- Upright at the rear of a field tractor's body; a pair carries one roof bow and the brackets of the plastic covers.
- Datum: underside of a cross beam 80 mm square. The post stands against the beam's end, its foot level with the datum.
- Top: a 15 mm cap plate, whose underside is 708 mm above the datum on the post's axis and rises 2.65° toward the front.
- The bow is 80 mm wide and ends 40 mm outboard of the beam's end.
- Flat cover brackets, 12 mm thick, are welded to the outer face, 40 mm outboard of the beam's end, and to the rear face.
- Load: the roof's weight, and a fitter pushing sideways with 500 N at the top.
- Outdoors, with mud and vibration.
- 50 a year.

The beam's end, the bow and the brackets leave room for an upright 80 by 40 mm. I take S355 rectangular hollow section of that size: it needs only two saw cuts and gives flat faces for every weld.

The wall is 6 mm, which takes the welds of 12 mm brackets well. The worst load is the fitter's push across the narrow side. Above the beam the lever is 708 − 80 = 628 mm, so 500 N makes 314 Nm. With a section modulus of about 14,000 mm³, rounded corners included, that is 22 MPa, so strength doesn't decide the wall.

The foot is cut square. The top is mitred by 2.65°, so that the cap plate lies flat on it and the bow follows the roof without packing. At the axis the post is 708 mm long. There are no holes; the cap takes the bow's screw.

CAD program (CadQuery, mm):

```python
"""First post."""

import cadquery as cq

WALL = 6
ROOF_X, ROOF_Z = -788, 2683
TROUGH_DEEP = 60
CREST = (3270, 2871)
DECK_PAD = (60, 1500, 4)  # rubber between the bows and the rear deck, which gives as the deck grows in the sun
RAIL_TOP = 1940
PORTAL_X = (-560, 150, 790, 2110, 2990)
BEAM = (80, 80, 4)
POST = (80, 40, 6)
BOW = (80, 40, 6)
BEAM_Z = RAIL_TOP - BEAM[1]
POST_CAP_T = 15


def hollow_bar(section, start, end):
    """A rectangular hollow section along Z."""
    w, h, wall = section
    plane = cq.Workplane("XY", origin=(0, 0, start))
    bore = plane.rect(w - 2 * wall, h - 2 * wall).extrude(end - start).edges("|Z").fillet(0.5 * wall)
    return plane.rect(w, h).extrude(end - start).edges("|Z").fillet(1.5 * wall).cut(bore)


ROOF = cq.Plane(
    origin=(ROOF_X, 0, ROOF_Z),
    xDir=(CREST[0] - ROOF_X, 0, CREST[1] - ROOF_Z),
    normal=(ROOF_Z - CREST[1], 0, CREST[0] - ROOF_X),
)

# The post ends under its cap, which carries the bow
drop = TROUGH_DEEP + WALL + DECK_PAD[2] + BOW[1] + POST_CAP_T
top = ROOF.toWorldCoords((PORTAL_X[0] - ROOF_X, 0, -drop)) - cq.Vector(PORTAL_X[0], 0, BEAM_Z)
post_top = cq.Plane(origin=top, xDir=ROOF.xDir, normal=ROOF.zDir)

above = cq.Workplane(post_top).rect(200, 200).extrude(600)
result = hollow_bar(POST, 0, 1200).cut(above)
```
